Needed 220 times a year, this foot joins a robot's camera mast to its hinge, so that the mast folds 86 degrees forward by hand and locks upright. From the hinge axis, a 5 mm pin runs between lugs 26 mm apart that reach 5 mm rearward, and the gap between them is open to 10 mm below and 9 mm rearward; the base's flat top lies 5 mm below, with four M4 screw tips flush in it at 13 and 47 mm rearward, 17 either side; a 6 mm post 58 mm rearward rises 11 mm above the axis, and the underside of its clip lies 5 mm above the axis. The mast is a 38 mm tube 25 mm rearward, starting 2 mm above the axis, with M3 threads in its rear at 9.5 and 16.5 mm; jolts put 9 N m on the joint, outdoors.

Base and clip leave 10 mm of height, so the foot is a 10 mm plate with a socket on top, milled from one block of 6061. Upright, it rests on the base over a wide area, and the clip keeps it there.

The knuckle is 25.6 mm wide, with a 5.1 mm hole that turns on the pin. Its front edges are chamfered 2.5 mm, which keeps its sweep to 5.6 mm. The full 48 mm width starts 1.6 mm behind the lugs, 6.6 mm from the axis. At 0.6 mm behind them, the 1.6 mm radii in the inner corners would cut 0.1 mm into the lugs' edges; here the radii start where the lugs end, and clear those edges by 0.2 mm.

The post's hole is a slot, 6.6 mm wide and 1.4 mm longer to the rear. As the foot lifts, the post's tip comes up to 1 mm further out, and a round hole would jam on it.

The socket is 44 mm across and holds the tube for 19 mm, with two screw holes at the rear. Under the foot, four reliefs 1 mm deep keep it off the screws' tips, so a proud screw cannot make the mast rock.

The part in CadQuery (millimetres):

```python
"""Mast foot, placed as on the robot: x rearward, z up. The hinge axis runs along y at x = 113, z = 190; the foot's middle is at y = -106."""

import cadquery as cq

MAST_X = 138
MAST_Y = -106
MAST_D = 38
SOCKET_D = 44
HINGE_X = 113
HINGE_Z = 190
LOCK_X = 171
BASE_TOP = 185
MAST_FOOT_TOP = 195
MAST_BOTTOM = 192
BASE_SCREWS = [(x, MAST_Y + y) for x in (126, 160) for y in (-17, 17)]
TIP_RELIEF_D, TIP_RELIEF_DEPTH = 6, 1  # under the foot, so that it seats on the base and not on these screws' tips
MAST_SCREW_Z = (199.5, 206.5, 287.5, 294.5)
CLEAR = {2: 2.4, 2.5: 2.9, 3: 3.4, 4: 4.5, 5: 5.5, 6: 6.6}

# The inner corners' radii start where the base's lugs end, 5 behind the hinge axis
half = [(HINGE_X - 5, 12.8, 0), (HINGE_X + 6.6, 12.8, 1.6), (HINGE_X + 6.6, 24, 1), (161, 24, 2), (161, 7, 3.2), (179, 7, 3)]
corners = half + [(x, -y, r) for x, y, r in half[::-1]]

foot = (
    cq.Workplane("XY", origin=(0, MAST_Y, BASE_TOP))
    .polyline([(x, y) for x, y, r in corners])
    .close()
    .extrude(MAST_FOOT_TOP - BASE_TOP)
)
for x, y, r in corners:
    if r:
        corner = cq.selectors.NearestToPointSelector((x, MAST_Y + y, (BASE_TOP + MAST_FOOT_TOP) / 2))
        foot = foot.edges("|Z").edges(corner).fillet(r)
foot = foot.edges("|Y and <X").chamfer(2.5)

socket = (
    cq.Workplane("XY", origin=(MAST_X, MAST_Y, MAST_FOOT_TOP))
    .circle(SOCKET_D / 2)
    .extrude(211 - MAST_FOOT_TOP)
    .faces(">Z")
    .edges()
    .chamfer(1.5)
)
foot = (
    foot.union(socket)
    .faces(">Z")
    .workplane(origin=(MAST_X, MAST_Y, 211))
    .hole(MAST_D, 211 - MAST_BOTTOM)
    .faces(">Z")
    .edges(cq.selectors.RadiusNthSelector(0))
    .chamfer(0.4)
    .faces(">Z")
    .workplane(origin=(MAST_X, MAST_Y, 211))
    .hole(24)
)

tip_reliefs = (
    cq.Workplane("XY", origin=(0, 0, BASE_TOP))
    .pushPoints(BASE_SCREWS)
    .circle(TIP_RELIEF_D / 2)
    .extrude(TIP_RELIEF_DEPTH)
)
lock_slot = (
    cq.Workplane("XY", origin=(LOCK_X + 0.7, MAST_Y, BASE_TOP))
    .slot2D(8, 6.6)
    .extrude(MAST_FOOT_TOP - BASE_TOP)
)
hinge_bore = (
    cq.Workplane("XZ", origin=(HINGE_X, MAST_Y, HINGE_Z))
    .circle(5.1 / 2)
    .extrude(13, both=True)
)
mast_screws = (
    cq.Workplane("YZ", origin=(MAST_X + SOCKET_D / 2, MAST_Y, 0))
    .pushPoints([(0, z) for z in MAST_SCREW_Z[:2]])
    .circle(CLEAR[3] / 2)
    .extrude(-4)
)

result = foot.cut(tip_reliefs).cut(lock_slot).cut(hinge_bore).cut(mast_screws)
```
